- Closes one stator slot of a 200 V servo motor, so that no wire can come out through the mouth or touch the iron beside it.
- Radii count from the motor axis. The slot begins at 56.2 mm, behind a mouth 2.5 mm wide, and widens outward.
- A 0.25 mm insulating liner covers both flanks from radius 56.25 mm outward. Between its faces there are 5.08 mm at radius 56.2 mm and 5.57 mm at radius 59 mm.
- The core is 148 mm long; the liner stands out 3 mm at each end.
- Wires press inward against the part, lightly, until varnish sets everything. Every tenth of a millimetre taken here is lost to copper.
- Winding temperature up to 155 °C.
- 720,000 a year.

A flat strip would cover the mouth but leave a path for a strand round its edges. I therefore make a U whose legs point away from the mouth and lap the inside of the liner.

The web sits at radius 56.2 mm and is 5.06 mm wide, twice the mouth, so it cannot be pushed out. The legs are 2.5 mm long and spread with the flanks to 5.55 mm over their tips, which keeps 0.01 mm to the liner on each side. The film is only 0.3 mm thick, to save room for copper; the U shape gives it the stiffness to be pushed in from the end. Its length of 154 mm matches the liner, 3 mm beyond the core at both ends.

The material is PET film faced with aramid paper, a class F laminate for 155 °C. It is formed hot, with a 0.3 mm radius inside the bends. One constant section suits the very large number needed.

CAD program (OpenSCAD, mm):

```openscad
// Slot wedge.

$fn = 96;

CORE_L = 148;
SLOTS = 36;
TOOTH_W = 4.2;
SLOT_TOP = 56.2;
LINER_T = 0.25;
LINER_PLAY = 0.02;
LINER_CUFF = 3;
WEDGE_T = 0.3;  // thickness of the film
LAP = 2.5;      // length of the legs that lap the liner
SLOT_PITCH = 360 / SLOTS;
LINER_L = CORE_L + 2 * LINER_CUFF;
CHANNEL_INSET = LINER_PLAY + LINER_T + 0.01;

function lean(length, angle) = length * tan(angle);

// Half the width of a slot between its parallel-sided teeth.
function slot_half(radius, inset = 0) =
    lean(radius, SLOT_PITCH / 2) - (TOOTH_W / 2 + inset) / cos(SLOT_PITCH / 2);

// A face across a slot, with its two corners at floor rounded by r.
module both_flanks(floor, mouth, inset, r) {
    x = floor + r;
    hull() {
        for (side = [-1, 1])
            translate([x, side * slot_half(x, inset + r)])
                circle(r);
        polygon([
            [x, -slot_half(x, inset)],
            [mouth, -slot_half(mouth, inset)],
            [mouth, slot_half(mouth, inset)],
            [x, slot_half(x, inset)]
        ]);
    }
}

// The inside of a U of film, a little past the tips of its legs.
module channel_hollow(start) {
    floor = start + WEDGE_T;
    both_flanks(floor, floor + LAP + 1, CHANNEL_INSET + WEDGE_T, WEDGE_T);
}

module channel(start) {
    tip = start + WEDGE_T + LAP;
    linear_extrude(LINER_L)
        difference() {
            both_flanks(start, tip, CHANNEL_INSET, 2 * WEDGE_T);
            channel_hollow(start);
        }
}

channel(SLOT_TOP);
```
